Each drive wheel of a robotic mower has a glass-filled polypropylene centre that can't grip its small steel axle directly. This part carries the torque between them.

Measured outward from the axle's shoulder:
- The axle seat is Ø10 with one flat 4.1 mm from its axis. The shoulder behind is Ø12.
- A washer, Ø24, is tightened by an M8 nut at 10 mm. It must clamp this part and the wheel's centre together.
- The wheel's centre is 8 mm thick where it is clamped, from 2 to 10 mm. Its opening can take any shape up to 22 mm across, so that the washer still overlaps it.
- Peak torque 4 N·m, in both directions.
- Wet grass and soil.
- The wheel must come off without a puller.
- 40,000 a year.

If the axle's flat drove the plastic, 4 N·m would press on half a flat, about 2.9 × 8 mm, with a lever of 1.9 mm: roughly 90 MPa, far too much. So the hub takes the flat in steel and hands the torque on through a 19 mm hexagon. Six faces share it at about 217 N each on 4.6 × 7.7 mm, or 6 MPa, which the polypropylene can carry.

A flange, Ø28 × 2 mm, lies against the axle's shoulder and backs the wheel. The hexagon rises 7.7 mm from it and ends 0.3 mm short of the wheel's outer face. A hexagon level with that face wouldn't surely clamp both: the washer lands on whichever stands higher, and with 0.1 mm of tolerance either way on each, the wheel could be left up to 0.2 mm loose. The 0.3 mm covers that and leaves the wheel's centre at least 0.1 mm proud. The washer then always presses the wheel's centre against the flange, and the flange against the shoulder. The bore has 0.1 mm of play on the diameter and slides off by hand.

The whole shape is straight along one axis, with one step. At 40,000 a year that suits pressing and sintering: bore, flat and hexagon come out of the die with no cutting. Stainless powder deals with the wet.

The model, in OpenSCAD:

```openscad
// Wheel hub. z runs outward along the axle, whose shoulder lies at z = 151.

$fn = 96;
eps = 0.01;

HUB_Y = 151;
HUB_D = 28;
HUB_FLANGE = 2;
HUB_END = 160.7; // it ends 0.3 short of the wheel's face at 161, so that the washer clamps the wheel
HUB_AF = 19;
HUB_SEAT = 10;
HUB_FLAT = 4.1;
DISC_Y = HUB_Y + HUB_FLANGE;


module hexagon(flats, radius) {
    offset(r = radius) offset(delta = -radius)
        circle(r = flats / sqrt(3), $fn = 6);
}

// A round of d with one flat toward +x, that far from its axis.
module d_shape(d, flat) {
    intersection() {
        circle(d = d);
        translate([flat - 2 * d, -d]) square(2 * d);
    }
}

module hub_hexagon(z0, z1) {
    translate([0, 0, z0])
        linear_extrude(z1 - z0) hexagon(HUB_AF, 1.5);
}

module hub_bore(z0, z1) {
    translate([0, 0, z0])
        linear_extrude(z1 - z0) d_shape(HUB_SEAT + 0.1, HUB_FLAT + 0.05);
}

module hub() {
    difference() {
        union() {
            translate([0, 0, HUB_Y]) cylinder(d = HUB_D, h = HUB_FLANGE);
            hub_hexagon(DISC_Y - eps, HUB_END);
        }
        hub_bore(HUB_Y - eps, HUB_END + eps);
    }
}

hub();
```
